Two jaws and two handle walls of a pair of pruning shears pivot about this part. The user sets the side pressure of the jaws with it, using one spanner.

The stack, from the head side:
1. handle wall, 2 mm, with an 8.35 mm square hole (1 mm corner radii);
2. two jaws, 3.4 mm each, bored 8 mm;
3. second handle wall, 2 mm, bored 8 mm;
4. M8 washer, 1.6 mm;
5. thin M8 lock nut, 6.7 mm high.

The first wall and jaw swing 41.5° against the second pair, many thousands of times, in grit and sap. Play in the bores should be 0.03 to 0.10 mm. The worst cut puts 1,620 N of shear between the two jaws. The head lies near the hand, so it should be low and smooth, and the nut must still have thread left to take up wear. Annual quantity: 100,000.

One spanner is enough only if the bolt can't turn, so under the head sits an 8.25 mm square neck. It is 1.7 mm long and stays inside the 2 mm wall, so the head can seat.

The second jaw and wall turn on a plain shank of 7.95 mm, which leaves 0.05 mm of play. It ends 9.8 mm below the head, halfway through the second wall, so no thread touches a moving bore. Shear is 1,620 / 49.6 = 33 MPa, so wear decides the diameter, not strength.

The M8 thread starts 11.7 mm below the head. The nut's seat is at 12.4 mm, which leaves 0.7 mm for take-up. The bolt ends at 20.5 mm, past the nut's full height.

The head is 14.5 mm across and only 2.5 mm high, with a rounded rim and a shallow dish. Cold heading in 23MnB4 forms head and neck, and the thread is rolled. The bolt is then hardened, ground on the shank and zinc plated.

CAD program (FreeCAD, mm):

```python
"""Pivot bolt."""

import FreeCAD as App
import Part
from FreeCAD import Vector

JAW = 3.4
SHANK_D = 7.95
HEAD_D, HEAD_H, HEAD_EDGE_R, DISH_D, DISH_DEPTH, PIP_D = 14.5, 2.5, 1, 8, 0.5, 2.4
NECK_W = 8.25
NECK_H = 1.7
NECK_R = 1
BOLT_LENGTH, THREAD_LENGTH, THREAD_D, PITCH, LEAD_IN = 20.5, 8.8, 8, 1.25, 0.4  # ISO M8
PITCH_D = THREAD_D - 0.65 * PITCH
SHEET = 2
CHEEK_FACE = JAW + SHEET
SHANK_LENGTH = 2 * CHEEK_FACE - SHEET / 2  # the bolt's shank ends inside the far cheek, which leaves the nut thread for its take-up

ORIGIN = Vector(0, 0, 0)
UP = Vector(0, 0, 1)
DOWN = Vector(0, 0, -1)

head = Part.makeCylinder(HEAD_D / 2, HEAD_H)
head = head.makeFillet(HEAD_EDGE_R, [e for e in head.Edges if e.CenterOfMass.z > HEAD_H - 0.01])
dish = Part.Face(Part.makePolygon([
    Vector(PIP_D / 2 - DISH_DEPTH, 0, HEAD_H),
    Vector(PIP_D / 2, 0, HEAD_H - DISH_DEPTH),
    Vector(DISH_D / 2 - DISH_DEPTH, 0, HEAD_H - DISH_DEPTH),
    Vector(DISH_D / 2, 0, HEAD_H),
    Vector(PIP_D / 2 - DISH_DEPTH, 0, HEAD_H),
])).revolve(ORIGIN, UP, 360)
neck = Part.makeBox(NECK_W, NECK_W, NECK_H, Vector(-NECK_W / 2, -NECK_W / 2, -NECK_H))
neck = neck.makeFillet(NECK_R, [e for e in neck.Edges if abs(e.tangentAt(e.FirstParameter).z) > 0.9])
shank = Part.makeCylinder(SHANK_D / 2, SHANK_LENGTH + LEAD_IN, ORIGIN, DOWN)
shank = shank.makeChamfer(LEAD_IN, [e for e in shank.Edges if e.CenterOfMass.z < -SHANK_LENGTH])
core = Part.makeCylinder(PITCH_D / 2, BOLT_LENGTH - THREAD_LENGTH, ORIGIN, DOWN)
thread = Part.makeCylinder(THREAD_D / 2, THREAD_LENGTH, Vector(0, 0, -BOLT_LENGTH))
thread = thread.makeChamfer(2 * LEAD_IN, [e for e in thread.Edges if e.CenterOfMass.z < -BOLT_LENGTH + 0.01])

result = head.cut(dish).fuse(neck).fuse(shank).fuse(core).fuse(thread).removeSplitter()
Part.show(result)
```
